Inside a robot's elbow, a thin steel tube guides the cables through a fast-turning hollow shaft. The tube's rear end must be centred in a ball bearing. Measure along the tube from the bearing's rear face, forward positive, in mm.

- Tube: 18 outside, 17 inside, ending at -4.2. It is pushed in from the front, after bearing and bush are in place.
- Bearing: 20 bore, 4 wide; its inner ring is 22.2 across at the shoulder.
- In front of the bearing lies a 25 bore. The shaft, which turns at up to 3,800 rpm, begins at +6.
- The tube turns slowly, 200° each way, and the cables twist and rub at its mouth.
- Quantity: 1,500 a year.

The bush has to grip a thin tube, fill a bearing and leave cables unharmed. Acetal does all three: it gives under a press fit, slides well and turns cleanly.

Its outside is 20.04 mm, a light press in the bearing. A 22 mm collar in front rests on the inner ring only and keeps the bush from being pushed through when the tube goes in. The collar ends 0.7 mm short of the shaft.

If the bush gripped the tube inside the bearing, the plastic would be squeezed between two steel rings. So the bore there is 18.3 mm, free of the tube. The grip, 17.85 mm, lies behind the bearing, where the wall can stretch. A square step from 18.3 to 17.85 mm would stand 0.075 mm in the way of the 18 mm tube all round, and the tube's edge would shave the plastic on its way in. So the step is a cone 1 mm long, from -0.5 to -1.5; that leaves 2.7 mm of full grip.

At the rear a lip with a 17 mm bore covers the tube's cut end, flush with its inside. The mouth is chamfered, so the cables bear on smooth plastic.

The model, in CadQuery:

```python
"""Tube bush. Z runs forward along the tube, and the bearing's rear face is at z = 17.5."""

import cadquery as cq

B6704_BORE, B6704_WIDTH = 20, 4
J4_BELT = 34
J4_PULLEY_FACE, J4_PULLEY_HUB_LENGTH = 7, 7
J4_PULLEY_NOSE = 6  # its nose carries the rear bearing of the guide tube
J4_PULLEY_X = J4_BELT - J4_PULLEY_FACE / 2 - J4_PULLEY_HUB_LENGTH

TUBE_BEARING = J4_PULLEY_X - J4_PULLEY_NOSE
J4_TUBE, J4_TUBE_WALL = 18, 0.5
J4_TUBE_START = TUBE_BEARING - 4.2

start, end = TUBE_BEARING - 6, J4_PULLEY_X - 0.7
edge = 0.5

# Outside radii: bearing seat and collar
seat, shoulder = (B6704_BORE + 0.04) / 2, TUBE_BEARING + B6704_WIDTH
collar = 22 / 2

# Bore radii: stop for the tube, grip and free length
stop, stop_end = J4_TUBE / 2 - J4_TUBE_WALL, J4_TUBE_START - 0.3
grip, step = (J4_TUBE - 0.15) / 2, TUBE_BEARING - 0.5
free = (J4_TUBE + 0.3) / 2

result = (
    cq.Workplane("XZ")
    .polyline([
        (seat - edge, start),
        (seat, start + edge),
        (seat, shoulder),
        (collar - edge, shoulder),
        (collar, shoulder + edge),
        (collar, end - edge),
        (collar - edge, end),
        (free + edge, end),
        (free, end - edge),
        (free, step),
        (grip, step - 1),  # cut away to a cone, so that the tube's edge doesn't shave the grip
        (grip, stop_end),
        (stop, stop_end),
        (stop, start + edge),
        (stop + edge, start),
    ])
    .close()
    .revolve(360, (0, 0), (0, 1))
)
```
